Main housing of an oil-injected screw airend, 600 a year. Datum: discharge joint face on the male rotor's axis; x toward the motor, y rearward, z up; mm.

- Rotors, running without contact: Ø154.9 and Ø124.9, 240 long from x=0, axes at y=0 and −110.
- Bearings 90 × 20 and 72 × 17, seated from x=258.
- Discharge casing, x=0: M12 screws on R103 and R88 round the axes, one at (−62,84); two Ø10 dowels. Oil feeds cross at (−22,−88) and (−97,−73), a return at (−65,56). Its face, with flange sealant, closes the oil gallery at (−62,−85).
- Bell housing, x=285: recess Ø135; M16 at y=−165 and 88, z=±80. It holds in the plug that closes the Ø72 bearing seat.
- Seal cover, x=295: six M8 on R56. Its leak oil returns past a Ø4 check ball at (18,−50), which lifts against this face and must not shut the return.
- Air inlet: Ø100, upward, at (180,−50,122); M12 on a 140 square.
- Foot: two M12, 90 apart, at (215,−50,−120).
- Oil: G¾ at (120,−62,−120), for rotors and, sparingly, bearings; scavenge G⅛ at (140,−150,75).
- Lifting eye: M12 at (58,−4,114).
- 11 bar, 110 °C.

Two rotors must turn close to the walls without touching, in a housing that also brings them air and oil. Sand-cast iron suits this: one core forms the rotor space, the bearing rooms and the curved suction passage, and a pattern is affordable at 600 a year.

The running surfaces are then machined from 4 mm of stock. Faces, rotor bores and bearing seats are cut in one set-up, so that each rotor's bore and bearing share an axis. The bores are Ø155.2 and Ø125.2, which leaves about 0.16 mm round the rotors. They are 240.4 mm deep, for 0.4 mm at the suction end.

The plain wall is 12 mm thick. The two bores together are 250 mm wide, so 11 bar pulls the side walls with 1.1 × 250 / (2 × 12) = 11 MPa. Bending comes on top, and is far greater. A long tube of this section, without ends or ribs, would bend in its side walls with about 3000 N·mm per mm of length, or 6 × 3000 / 12² = 125 MPa. The flanges, the end wall and the ribs take off a share that is not worked out, and a pressure test must prove the total.

Air reaches the rotors from above and through the end wall. Oil enters below, where two Ø5.5 jets each lean 14° from the vertical, one toward each rotor. A Ø10 gallery runs the full length. From it, drillings of Ø2.5 and Ø1.6 throttle the oil to the bearings.

The model, in CadQuery:

```python
"""Rotor casing."""

from math import atan2, cos, degrees, dist, radians, sin, sqrt, tan
import cadquery as cq

SIDES = (-1, 1)
G18 = (9.73, 0.907)
G34 = (26.44, 1.814)
CLEAR = {12: 13.5, 16: 17.5}
PITCH = {8: 1.25, 12: 1.75}
DRAFT, CAST_R, CORE_R, STOCK, LIGHT_STOCK = 1.2, 4, 2.5, 4, 3  # castings: draft, inside corners and cores' edges, machining stock, and the lighter stock on the discharge joint and the bell flange
LENGTH = 1550
CENTRES = 110
ROTOR_L = 240
SUCTION_GAP = 0.4
MALE_BORE, FEMALE_BORE, CASING_WALL = 155.2, 125.2, 12
CASING_L, FLANGE_T, SPIGOT_D, SPIGOT_L = 285, 22, 135, 10
JOINT_R, JOINT_BOLT_R = (116, 101), (103, 88)  # discharge joint, about the male and the female axis
MALE_FRONT, FEMALE_FRONT = (50, 90, 20), (35, 72, 17)  # NU210, NU207
FRONT_SEAT = 258
MALE_NECK = 60
FEMALE_NECK = 45
SEAL_BOLT_R = 56
RECOVERY_R = 53
RECOVERY_ANGLE = -70
RECOVERY_D = 3.5
SUCTION, SUCTION_D, SUCTION_FLANGE, SUCTION_BOLTS, SUCTION_GROOVE = (180, -50, 122), 100, 170, 140, (111, 119, 2.3)
PAD_Z = -120
CASING_EYE = (58, -4, 114)
OIL_INLET = (120, -62, PAD_Z)
SCAVENGE_PORT = (140, -150, 75)
GALLERY_Z, FEED_X, FEED_Y, BEARING_DRAIN, BEARING_DRAIN_D = -85, 255, -183, (-65, 56), 8
JET_D, JET_ANGLE, JET_Z = 5.5, 14, -78  # one oil jet on each rotor
FEED_D, FEED_MOUTHS = 4.5, [(-22, -88), (-97, -73)]
METERING_D, REAR_METERING_D = 2.5, 1.6  # they throttle the oil to about 3 l/min for each shaft end
REAR_METERING_X, FEED_SEAL = 30, (16, 1.5)  # where the feeds to the discharge bearings leave the gallery; the seats of their O-rings in the joint
FOOT_AT = (215, -50, PAD_Z)
FOOT_BOLTS = 90
BELL_SCREWS = [(y, 80 * s) for y in (-165, 88) for s in SIDES]
MOTOR_FLANGE = 450
EYE_THREAD = 12

NOSE_X = CASING_L + SPIGOT_L
CENTRE = [(0, 0)]
AXES = [(0, 0), (-CENTRES, 0)]  # male and female, in (y, z)
BARRELS = [(AXES[0], MALE_BORE, MALE_NECK, MALE_FRONT[1], NOSE_X), (AXES[1], FEMALE_BORE, FEMALE_NECK, FEMALE_FRONT[1], CASING_L)]


def polar(r, angle, centre=(0, 0)):
    return (centre[0] + r * cos(radians(angle)), centre[1] + r * sin(radians(angle)))


def circle_of(r, count, start=0):
    return [polar(r, start + 360 * k / count) for k in range(count)]


def square_of(side):
    return [(side / 2 * i, side / 2 * j) for i in SIDES for j in SIDES]


def round_both(radii, male_angles, female_angles):
    return [polar(r, a, c) for r, c, angles in zip(radii, AXES, (male_angles, female_angles)) for a in angles]


JOINT_SCREWS = round_both(JOINT_BOLT_R, (65, 10, -45, -90), (110, 165, 220, 270)) + [(-62, 84)]
JOINT_DOWELS = round_both(JOINT_BOLT_R, (38,), (192,))
SEAL_SCREWS = circle_of(SEAL_BOLT_R, 6, RECOVERY_ANGLE + 30)


def outline(on, corners):
    """A closed wire through (u, v, corner radius)."""
    points, ends = [cq.Vector(u, v) for u, v, _ in corners], []
    for k, (p, (_, _, r)) in enumerate(zip(points, corners)):
        if r:
            a, b = (points[k - 1] - p).normalized(), (points[(k + 1) % len(points)] - p).normalized()
            half = a.getAngle(b) / 2
            ends.append((p + a * (r / tan(half)), p + (a + b).normalized() * (r / sin(half) - r), p + b * (r / tan(half))))
        else:
            ends.append((p,))
    path = on.moveTo(ends[-1][-1].x, ends[-1][-1].y)
    for start, *arc in ends:
        path = path.lineTo(start.x, start.y)
        if arc:
            path = path.threePointArc(*arc)
    return path.close()


def sector(on, inner, outer, start, end, centre=(0, 0)):
    a, b = ([polar(r, t, centre) for t in (start, (start + end) / 2, end)] for r in (outer, inner))
    return on.moveTo(*a[0]).threePointArc(a[1], a[2]).lineTo(*b[2]).threePointArc(b[1], b[0]).close()


def oval(radii):
    """The belt line round two circles on the rotors' axes."""
    lean = degrees(atan2(radii[0] - radii[1], sqrt(CENTRES**2 - (radii[0] - radii[1]) ** 2)))
    a = [polar(radii[0], t) for t in (-90 - lean, 0, 90 + lean)]
    b = [polar(radii[1], t, AXES[1]) for t in (90 + lean, 180, 270 - lean)]
    return cq.Workplane("YZ").moveTo(*a[0]).threePointArc(a[1], a[2]).lineTo(*b[0]).threePointArc(b[1], b[2]).close()


def bell_flange():
    """A rounded oblong that lies across the parting, with draft on its ends."""
    (y0, _), (y1, z), r = BELL_SCREWS[0], BELL_SCREWS[-1], 24
    y0, y1, half = y0 - r, y1 + r, z + r
    gain = half * tan(radians(DRAFT))
    return outline(cq.Workplane("YZ"), [(y0, -half, r), (y1, -half, r), (y1 + gain, 0, r), (y1, half, r), (y0, half, r), (y0 - gain, 0, r)])


def drafted(profile, depth, draft=DRAFT):
    """A boss that widens downward from its profile."""
    top = profile.val()
    foot = top.offset2D(depth * tan(radians(draft)), "intersection")[0].moved(cq.Location((0, 0, -depth)))
    return cq.Workplane(obj=cq.Solid.makeLoft([top, foot]))


def cast_wall(sketch, half, start, end):
    """A flange or boss that reaches half its height from the parting; the draft thickens it toward the parting."""
    high = half + 1
    gain = high * tan(radians(DRAFT))
    lens = outline(
        cq.Workplane("XZ", origin=(0, LENGTH / 2, 0)),
        [(start, -high, 0), (end, -high, 0), (end + gain, 0, 20), (end, high, 0), (start, high, 0), (start - gain, 0, 20)],
    ).extrude(LENGTH)
    return sketch.extrude(end - start + 4 * gain).translate((start - 2 * gain, 0, 0)).intersect(lens)


def blend(casting, r=CAST_R):
    """Rounds the inside corners that are still sharp."""
    solid, corners = casting.solids().val(), []
    for edge in solid.Edges():
        middle = edge.positionAt(0.5)
        normals = [face.normalAt(middle) for face in edge.ancestors(solid, "Face").Faces()]
        a, b = normals[0], normals[-1]
        if a.getAngle(b) > radians(10) and solid.isInside(middle + (a - b).normalized() * 0.3):
            corners.append(edge)
    return cq.Workplane(obj=solid).newObject(corners).fillet(r)


def rotor_casting():
    half, into_flange, rib, foot = SUCTION_FLANGE / 2, CASING_L - 7, 22, FOOT_BOLTS / 2 + 17
    casting = (
        cq.Workplane("YZ").circle(MALE_BORE / 2 + CASING_WALL).extrude(CASING_L)
        .union(cq.Workplane("YZ").center(*AXES[1]).circle(FEMALE_BORE / 2 + CASING_WALL).extrude(CASING_L))
        .edges("|X").filter(lambda e: abs(e.Center().z) > 1).fillet(25)
    )
    # Suction chamber with the scavenge boss; oil rib with the foot pad
    x0, y0, y1 = SUCTION[0] - half, SUCTION[1] - half, SUCTION[1] + half
    b0, b1, tip = SCAVENGE_PORT[0] - 15, SCAVENGE_PORT[0] + 15, SCAVENGE_PORT[1] - 2
    tower = outline(
        cq.Workplane("XY", origin=(0, 0, SUCTION[2] + STOCK)),
        [(x0, y0, 9), (b0, y0, 8), (b0, tip, 7), (b1, tip, 7), (b1, y0, 8), (into_flange, y0, 9), (into_flange, y1, 9), (x0, y1, 9)],
    )
    y0, y1 = OIL_INLET[1] - rib, OIL_INLET[1] + rib
    f0, f1, g0, g1 = FOOT_AT[0] - 22, FOOT_AT[0] + 22, FOOT_AT[1] - foot, FOOT_AT[1] + foot
    # The keel widens upward, from the foot pad into the barrels
    keel = outline(
        cq.Workplane("XY", origin=(0, 0, PAD_Z - STOCK)),
        [(7, y0, 9), (f0, y0, 8), (f0, g0, 12), (f1, g0, 12), (f1, y0, 8), (into_flange, y0, 9),
         (into_flange, y1, 9), (f1, y1, 8), (f1, g1, 12), (f0, g1, 12), (f0, y1, 8), (7, y1, 9)],
    )
    eye = cq.Solid.makeCone(17 + 42 * tan(radians(3)), 17, 42, cq.Vector(CASING_EYE[0], CASING_EYE[1], CASING_EYE[2] - 40), cq.Vector(0, 0, 1))
    casting = (
        casting.union(drafted(tower, SUCTION[2] + STOCK - 20))
        .union(drafted(keel, PAD_Z - STOCK + 30, -DRAFT))
        .union(cq.Workplane(obj=eye))
        .union(cast_wall(oval(JOINT_R), JOINT_R[0], -LIGHT_STOCK, FLANGE_T + 1.5))
        .union(cast_wall(bell_flange(), BELL_SCREWS[-1][1] + 24, CASING_L - FLANGE_T - 1.5, CASING_L + LIGHT_STOCK))
        .union(cast_wall(cq.Workplane("YZ").circle(SPIGOT_D / 2 + STOCK), SPIGOT_D / 2 + STOCK, CASING_L, NOSE_X + STOCK))
    )
    return blend(casting)


def suction_core():
    """The radial and axial suction ports."""
    port_end, start = ROTOR_L + 7, SUCTION[0] - 70
    sand = (
        cq.Workplane("YZ", origin=(start, 0, 0)).center(SUCTION[1], 64).rect(150, 56).extrude(port_end - start)
        .edges("|X").fillet(24)
        .faces("|X").edges().fillet(CORE_R)
    )
    for port in ((47, 76, -80, 115), (32, 61, 75, 250, AXES[1])):
        on = cq.Workplane("YZ", origin=(ROTOR_L - 10, 0, 0))
        sand = sand.union(sector(on, *port).extrude(port_end + 1 - (ROTOR_L - 10)).faces("|X").edges().fillet(CORE_R))
    return sand.union(cq.Workplane("XY", origin=(SUCTION[0], SUCTION[1], SUCTION[2] - 50)).circle(SUCTION_D / 2).extrude(60))


def metric(d):
    return (d, PITCH[d])


def core(size):
    """The tap drill of a thread."""
    d, pitch = size
    return round(d - pitch + 0.01, 1) if d < 14 else round(4 * (d - pitch)) / 4


def drilled(on, spots, d, depth):
    return cq.Workplane(on).pushPoints(spots).circle(d / 2).extrude(-depth)


def tapped(on, spots, size, length):
    return drilled(on, spots, core(size), length + 2 * size[1]).union(drilled(on, spots, size[0], length))


def spot_faced(on, d):
    return cq.Workplane(on).circle(d / 2).extrude(3 * STOCK)


def slanted(mouth, end, d):
    run = cq.Vector(*mouth) - cq.Vector(*end)
    return drilled(cq.Plane(cq.Vector(*mouth) + run.normalized() * d, normal=run), CENTRE, d, run.Length + d)


def from_behind(spots):
    return [(z, y) for y, z in spots]


def head_seat(spot, w, start):
    """The flat under a screw's head, which is milled in from the flange's rim."""
    axis = min(AXES, key=lambda a: dist(a, spot))
    angle = degrees(atan2(spot[1] - axis[1], spot[0] - axis[0]))
    return cq.Workplane("YZ", origin=(start, 0, 0)).center(*polar(w, angle, spot)).slot2D(3 * w, w, angle).extrude(3 * STOCK)


JOINT = cq.Plane((0, 0, 0), (0, 0, 1), (-1, 0, 0))
NOSE = cq.Plane((NOSE_X, 0, 0), (0, 1, 0), (1, 0, 0))
BELL = cq.Plane((CASING_L, 0, 0), (0, 1, 0), (1, 0, 0))
SUCTION_FACE = cq.Plane(SUCTION, (1, 0, 0), (0, 0, 1))
FOOT = cq.Plane(FOOT_AT, (1, 0, 0), (0, 0, -1))
EYE = cq.Plane(CASING_EYE, (1, 0, 0), (0, 0, 1))
INLET = cq.Plane(OIL_INLET, (1, 0, 0), (0, 0, -1))
SCAVENGE = cq.Plane(SCAVENGE_PORT, (1, 0, 0), (0, -1, 0))
GALLERY = cq.Plane((CASING_L, OIL_INLET[1], GALLERY_Z), (0, 1, 0), (1, 0, 0))
FEED_PLUGS = [cq.Plane((FEED_X, OIL_INLET[1], PAD_Z), (1, 0, 0), (0, 0, -1)), cq.Plane((FEED_X, FEED_Y, 0), (1, 0, 0), (0, -1, 0))]

casing = rotor_casting().cut(suction_core())

# Milled faces, spigot and suction groove
casing = (
    casing.intersect(cq.Workplane("XY").box(NOSE_X, LENGTH, SUCTION[2] - PAD_Z, centered=(False, True, False)).translate((0, 0, PAD_Z)))
    .cut(cq.Workplane(BELL).circle(MOTOR_FLANGE / 2).circle(SPIGOT_D / 2).extrude(SPIGOT_L))
    .cut(cq.Workplane(SUCTION_FACE).circle(SUCTION_GROOVE[1] / 2).circle(SUCTION_GROOVE[0] / 2).extrude(-SUCTION_GROOVE[2]))
)

# Rotor bores and bearing seats, with their lead-ins
for axis, bore, neck, seat, mouth in BARRELS:
    casing = (
        casing.cut(drilled(JOINT, from_behind([axis]), bore, ROTOR_L + SUCTION_GAP))
        .cut(drilled(NOSE, [axis], neck + 1, NOSE_X - ROTOR_L))
        .cut(drilled(NOSE, [axis], seat - 8, NOSE_X - FRONT_SEAT + 6))
        .cut(drilled(NOSE, [axis], seat, NOSE_X - FRONT_SEAT))
        .cut(cq.Workplane(obj=cq.Solid.makeCone(seat / 2 + 1, seat / 2 - 1, 2, cq.Vector(mouth, *axis), cq.Vector(-1, 0, 0))))
    )

for spot in JOINT_SCREWS:
    casing = casing.cut(head_seat(spot, 20, FLANGE_T))
for spot in BELL_SCREWS:
    casing = casing.cut(head_seat(spot, 26, CASING_L - FLANGE_T - 3 * STOCK))

# Spot faces
casing = (
    casing.cut(spot_faced(SCAVENGE, 18))
    .cut(spot_faced(EYE, 40))
    .cut(spot_faced(FEED_PLUGS[1], 16))
)

# Oil inlet, gallery and feeds
casing = (
    casing.cut(tapped(INLET, CENTRE, G34, 18))
    .cut(drilled(INLET, CENTRE, 18, JET_Z - PAD_Z))
    .cut(drilled(JOINT, from_behind(FEED_MOUTHS), *FEED_SEAL))
    .cut(drilled(GALLERY, CENTRE, 10, CASING_L + 1))
    .cut(tapped(GALLERY, CENTRE, metric(12), 17))
    .cut(drilled(FEED_PLUGS[0], CENTRE, METERING_D, 5 - PAD_Z))
    .cut(drilled(FEED_PLUGS[1], CENTRE, FEED_D, 148))
)
for plug in FEED_PLUGS:
    casing = casing.cut(tapped(plug, CENTRE, metric(8), 10))
for mouth in FEED_MOUTHS:
    casing = casing.cut(slanted((FEED_SEAL[1], *mouth), (REAR_METERING_X, OIL_INLET[1], GALLERY_Z), REAR_METERING_D))
for s in SIDES:
    out = cq.Vector(0, -s * sin(radians(JET_ANGLE)), -cos(radians(JET_ANGLE)))
    jet = cq.Plane(cq.Vector(OIL_INLET[0], OIL_INLET[1] + 3.5 * s, JET_Z) + out, normal=out)
    casing = casing.cut(drilled(jet, CENTRE, JET_D, 36))

# Oil returns
casing = (
    casing.cut(drilled(JOINT, from_behind([BEARING_DRAIN]), BEARING_DRAIN_D, 111))
    .cut(drilled(NOSE, [polar(RECOVERY_R - RECOVERY_D / 2, RECOVERY_ANGLE)], RECOVERY_D, NOSE_X - ROTOR_L))
    .cut(tapped(SCAVENGE, CENTRE, G18, 11))
    .cut(drilled(SCAVENGE, CENTRE, 4, 35))
)

# Screws and dowels
casing = (
    casing.cut(drilled(JOINT, from_behind(JOINT_SCREWS), CLEAR[12], FLANGE_T + 1))
    .cut(tapped(NOSE, SEAL_SCREWS, metric(8), 20))
    .cut(drilled(BELL, BELL_SCREWS, CLEAR[16], FLANGE_T + 1))
    .cut(tapped(SUCTION_FACE, square_of(SUCTION_BOLTS), metric(12), 20))
    .cut(tapped(FOOT, [(0, FOOT_BOLTS / 2 * s) for s in SIDES], metric(12), 24))
    .cut(tapped(EYE, CENTRE, metric(EYE_THREAD), 24))
    .cut(drilled(JOINT, from_behind(JOINT_DOWELS), 10, 14))
)

result = casing
```
